The rear lamps and a stop button of a tractor sit on a crossarm behind each rear tyre. This part carries the arm from the deck. Distances are from the rear axle (rearward) and the centre line (sideways).

- Deck: underside level, ending 340 behind the axle. A side skirt hangs from it with its inner face at 650, and ends 200 behind the axle.
- Tyre: radius 1025, inner side at 717. It turns and throws mud.
- Hitch parts reach out to 575.
- Crossarm: 50 × 60 mm section, front face at 1060, top level with the deck's underside, reaching from 600 to 1250. With its lamps it weighs 5 kg.
- Someone may lean on the arm's outer end with 500 N.
- 20 a year.

The only way past the tyre is the lane between 575 and 717 mm from the centre line. A straight tube fits it: 50 wide, 60 high, 3 mm wall, lying at 600 to 650. That leaves 67 mm to the tyre.

A closed section is right because the arm hangs to one side. Leaning on its end bends the stay with 500 N × 745 mm = 373 N m and twists it with 312 N m. The tube sees 37 MPa in bending and 19 MPa in shear, so ordinary S235 is enough; an open channel would twist.

It is sawn to 930 mm with square ends and needs no other work. It starts 130 mm behind the axle, so 210 mm lies under the deck for welding and the first 70 mm also touches the skirt. Its far end meets the crossarm's front face, which keeps the arm 35 mm behind the tyre.

The part in build123d (millimetres):

```python
"""Tail stay. Along z, rearward from under the deck; y is up."""

import math
from build123d import *

TAIL_X = -1060
TAIL_START = -130
POST_W = 50
POST_WALL = 3
CUT = Mode.SUBTRACT


def oblong(u0, u1, v0, v1, radius=0):
    return [(u0, v0, radius), (u1, v0, radius), (u1, v1, radius), (u0, v1, radius)]


def centred(length, width, radius=0):
    return oblong(-length / 2, length / 2, -width / 2, width / 2, radius)


def path_edges(corners, closed):
    """Lines through corners, with tangent arcs where a corner has a radius."""
    points, runs = [Vector(*c[:2]) for c in corners], []
    for k, (corner, p) in enumerate(zip(corners, points)):
        if len(corner) > 2 and corner[2]:
            a, b = (points[k - 1] - p).normalized(), (points[(k + 1) % len(points)] - p).normalized()
            half, r = math.radians(a.get_angle(b)) / 2, corner[2]
            runs.append((p + a * r / math.tan(half), p + (a + b).normalized() * (r / math.sin(half) - r), p + b * r / math.tan(half)))
        else:
            runs.append((p,))
    edges = []
    for k, run in enumerate(runs):
        if len(run) == 3:
            edges.append(Edge.make_three_point_arc(*run))
        following = (k + 1) % len(runs)
        straight = runs[following][0] - run[-1]
        if (closed or following) and straight.length > 1e-6:
            assert straight.dot(points[following] - points[k]) > 0, f"radii overlap after {corners[k]}"
            edges.append(Edge.make_line(run[-1], runs[following][0]))
    return edges


def outline(corners, plane=Plane.XY):
    """The face inside an outline, on a plane."""
    turning = sum(a[0] * b[1] - a[1] * b[0] for a, b in zip(corners, corners[1:] + corners[:1]))
    return plane * Face(Wire(path_edges(corners if turning > 0 else corners[::-1], True)))


def prism(corners, plane, amount, mode=Mode.ADD, **options):
    extrude(outline(corners, plane), amount, mode=mode, **options)


width = POST_W
height = 60
wall = POST_WALL
length = TAIL_START - TAIL_X

with BuildPart() as cut:
    prism(centred(width, height, 2 * wall), Plane.XY, length)
    prism(centred(width - 2 * wall, height - 2 * wall, wall), Plane.XY, length, CUT)

result = cut.part
```
